Keeps slack lines on a winch drum, and nearby electric leads out of its gear. Datum: drum axis, x along it toward the gear; angles run counter-clockwise as seen from the gear's end, with 90° up toward the frame's flat.

- Drum: 17 mm flanges from x -11.5 to 16.5, then a gear 24 mm across to x 21.5, which a like pinion meets at 15°.
- Lines, 0.8 mm thick, leave at 6.9 mm radius, anywhere across bays 4.5 mm wide: the bay about x -8.25 from 267° toward 357°, and those about x 6.25 and 11.75 from 278° toward 188°. They go slack at every throw.
- Knots at x -9.25, 5.25 and 10.75 are reached from 145°, and a set screw at x 0 from -75°.
- Leads pass the gear between about 210° and 335°.
- Frame, printed in PETG: open below, with a hollow 20.5 mm across round the axis, walls at x -11.9 and 22, and a flat 10.7 mm above the axis with a screw hole at x -1, 6.75 mm to the 180° side.
- No load but a flicking line. Dry and dusty. 18 a year.

A slack line escapes over a flange if the gap there is wider than the line. The guard is a sleeve of 17.6 mm bore, 0.3 mm off the flanges, against a line of 0.8 mm. A wall of 1.2 mm brings it to 20 mm outside, which leaves 0.25 mm a side in the frame's hollow. A wall of 1.4 mm would leave only 0.05 mm a side, less than two prints vary by, and a sleeve that is pushed aside can rub on the flanges.

Each line has its own slot, 4.5 mm wide and about 60 degrees long. It covers the tangent along which the line leaves and little more. In width it is flush with the flanges: if it fell 0.2 mm short of the bay on each side, a taut line that lies against a flange could rub on the slot's edge. That leaves 1 mm between the two neighbouring slots, so they can't go much wider, yet prints vary by enough for a line still to touch: the slots' long outer edges are therefore rounded by 0.3 mm. Three 3 mm holes at 145° let the lines be threaded and knotted, and one of 3.6 mm reaches the set screw.

At the gear the sleeve widens into a hood over the leads' side only, from 210° to 335°, which keeps it clear of the pinion. A boss under the frame's flat takes one tapping screw.

Printed PETG suits a part with slots all round and hardly any load. It stands on its free end, with support under the hood and the boss, and in the slots, whose 10 mm roofs curve too much to be bridged.

CAD program (OpenSCAD, mm):

```openscad
// Drum guard. A sleeve too close to the flanges for a slack line to pass, with a hood under the gear; z is the drum's axis, the brief's x; x points to 0° and y to 90°.

$fn = 96;
eps = 0.01;

FAR_BAR_Z = 55;
MOTOR_AT = [-2, 50];
MODULE = 1;
TEETH = 22;
GEAR_X = 16.5;
GEAR_W = 5;
MESH_ANGLE = 15;
FLANGE_D = 17;
DRUM_X = -11.5;
BAYS = [-8.25, 6.25, 11.75];
BAY_W = 4.5;
SET_SCREW_X = 0;
KNOT_D = 2.4;
GUARD_GAP = 0.3;
GUARD_WALL = 1.2;
SLOT_EDGE_R = 0.3;
GUARD_SCREW_AT = [-1, -30];
GUARD_BOSS = [8, 5];
// angles about the drum
function guard_slot(end) = end == 1 ? [260, 322] : [222, 285];
GEAR_COVER = [210, 335];
THREADING_AT = 145;
THREADING_D = 3;
// each line's knot along the axis, and the sense in which the line leaves: 1 toward rising angles, -1 toward falling ones
ENDS = [1, -1, -1];
ANCHORS = [for (i = [0:2]) [BAYS[i] - BAY_W / 2 + KNOT_D / 2 + 0.05, ENDS[i]]];
GUARD_R = FLANGE_D / 2 + GUARD_GAP + GUARD_WALL;
GEAR_ROOM_R = MODULE * (TEETH / 2 + 1) + 0.7;

function polar(r, angle, centre = [0, 0]) = centre + r * [cos(angle), sin(angle)];

DRUM_AT = polar(MODULE * TEETH, 180 + MESH_ANGLE, MOTOR_AT);

free_end = DRUM_X - 0.2;
hood = GEAR_X - 0.4;

module sector(r, first, last) {
    steps = ceil($fn * (last - first) / 360);
    polygon([
        [0, 0],
        for (i = [0:steps]) polar(r, first + (last - first) * i / steps)
    ]);
}

module at_guard_screw() {
    translate([GUARD_SCREW_AT[1] - DRUM_AT[0], FAR_BAR_Z - DRUM_AT[1], GUARD_SCREW_AT[0]])
        rotate([-90, 0, 0])
            children();
}

// a slot about z = 0, flared to round the sleeve's outer edges
module line_slot(first, last) {
    h = BAY_W / 2;
    r = SLOT_EDGE_R;
    inner = GUARD_R - GUARD_WALL - 1;
    outer = GUARD_R + 1;
    edge = [for (i = [0:8]) let (a = 90 * i / 8)
        [GUARD_R - r + r * sin(a), h + r - r * cos(a)]];
    intersection() {
        rotate_extrude()
            polygon([
                [inner, -h],
                for (p = edge) [p[0], -p[1]],
                [outer, -h - r],
                [outer, h + r],
                for (i = [8:-1:0]) edge[i],
                [inner, h]
            ]);
        translate([0, 0, -BAY_W])
            linear_extrude(2 * BAY_W)
                sector(GUARD_R + 2, first, last);
    }
}

difference() {
    union() {
        difference() {
            union() {
                translate([0, 0, free_end])
                    cylinder(r = GUARD_R, h = hood - free_end + eps);
                translate([0, 0, hood - GUARD_WALL])
                    linear_extrude(GEAR_X + GEAR_W - 0.3 - hood + GUARD_WALL)
                        sector(GEAR_ROOM_R + GUARD_WALL, GEAR_COVER[0], GEAR_COVER[1]);
            }
            translate([0, 0, hood])
                cylinder(r = GEAR_ROOM_R, h = 2 * GEAR_W);
        }
        at_guard_screw()
            translate([-GUARD_BOSS[1] / 2, -GUARD_BOSS[0] / 2, -7])
                cube([GUARD_BOSS[1], GUARD_BOSS[0], 7]);
    }

    at_guard_screw()
        translate([0, 0, -7])
            cylinder(r = 0.9, h = 7 + eps);

    translate([0, 0, free_end - 1])
        cylinder(r = GUARD_R - GUARD_WALL, h = GEAR_X + GEAR_W - free_end + 2);

    // each line's way out, flush with the flanges and rounded along its outer edges; the next loop cuts the holes for threading and for the set screw
    for (i = [0:2]) {
        slot = guard_slot(ANCHORS[i][1]);
        translate([0, 0, BAYS[i]])
            line_slot(slot[0], slot[1]);
    }
    for (hole = [
        for (anchor = ANCHORS) [THREADING_AT, anchor[0], THREADING_D],
        [MESH_ANGLE - 90, SET_SCREW_X, 3.6]
    ])
        rotate([0, 0, hole[0]])
            translate([0, 0, hole[1]])
                rotate([0, 90, 0])
                    cylinder(d = hole[2], h = GUARD_R + 1);
}
```
